Four screws hold a stepper motor together, running from the rear cover through 5.5 mm holes in the core to M5 threads in an aluminium front flange. From the top of the washer under the head it is 201.6 mm to the mouth of the thread, which is 12 mm deep; the head sits in a recess 11 mm wide and 6 mm deep, of which the washer takes 0.6 mm, and may not stand out of it. Each has to keep a pull of 4 kN through heating and vibration, and with four to a motor the need is 6,000 a year.

An M5 this long isn't a stock item, and a nut on threaded rod would leave about 1 mm round it for a socket in the 11 mm recess. So the screw is headed from wire in two blows, its thread is rolled, and it is hardened to grade 8.8.

At 210 mm it enters the flange by 8.4 mm, about 1.7 diameters, which suits an aluminium thread and leaves room before its end. The shank is 4.5 mm and the M5 thread is rolled up from it over the last 20 mm, so no metal is cut away.

The slim shank also helps the joint. At 4 kN it carries 4,000 / 15.9 = 252 MPa and stretches by about a quarter of a millimetre. The thread, with 14.2 mm² of stress area, sees 282 MPa, well under the grade's 640. A few hundredths of settling then cost little of the pull. The head is 8.5 mm wide and 5 mm high, and stays 0.4 mm below the cover's face. It has a 4 mm hexagon socket, since no spanner fits the recess.

CAD program (FreeCAD, mm):

```python
"""Tie screw. Longer than standard screws come; the thread is rolled up from the shank. z = 0 is under the head."""

import math

import FreeCAD as App
import Part
from FreeCAD import Vector

lead_in = 0.5
tie_d = 5
tie_len = 210
tie_shank, tie_rolled, tie_head_d, tie_head_h, tie_key, tie_key_depth = 4.5, 20, 8.5, 5, 4, 2.8

shank = Part.makeCylinder(tie_shank / 2, tie_len - tie_rolled, Vector(0, 0, tie_rolled - tie_len))

rolled = Part.makeCylinder(tie_d / 2, tie_rolled, Vector(0, 0, -tie_len))
rolled = rolled.makeChamfer(lead_in, [min(rolled.Edges, key=lambda e: e.CenterOfMass.z)])

head = Part.makeCylinder(tie_head_d / 2, tie_head_h)
head = head.makeChamfer(lead_in, [max(head.Edges, key=lambda e: e.CenterOfMass.z)])

screw = shank.multiFuse([rolled, head]).removeSplitter()

key_r = tie_key / 2 / math.cos(math.pi / 6)  # to a corner
corners = [
    Vector(key_r * math.cos(i * math.pi / 3), key_r * math.sin(i * math.pi / 3), tie_head_h)
    for i in range(6)
]
key = Part.Face(Part.makePolygon(corners + corners[:1])).extrude(Vector(0, 0, -tie_key_depth))
screw = screw.cut(key)

result = screw
Part.show(result)
```
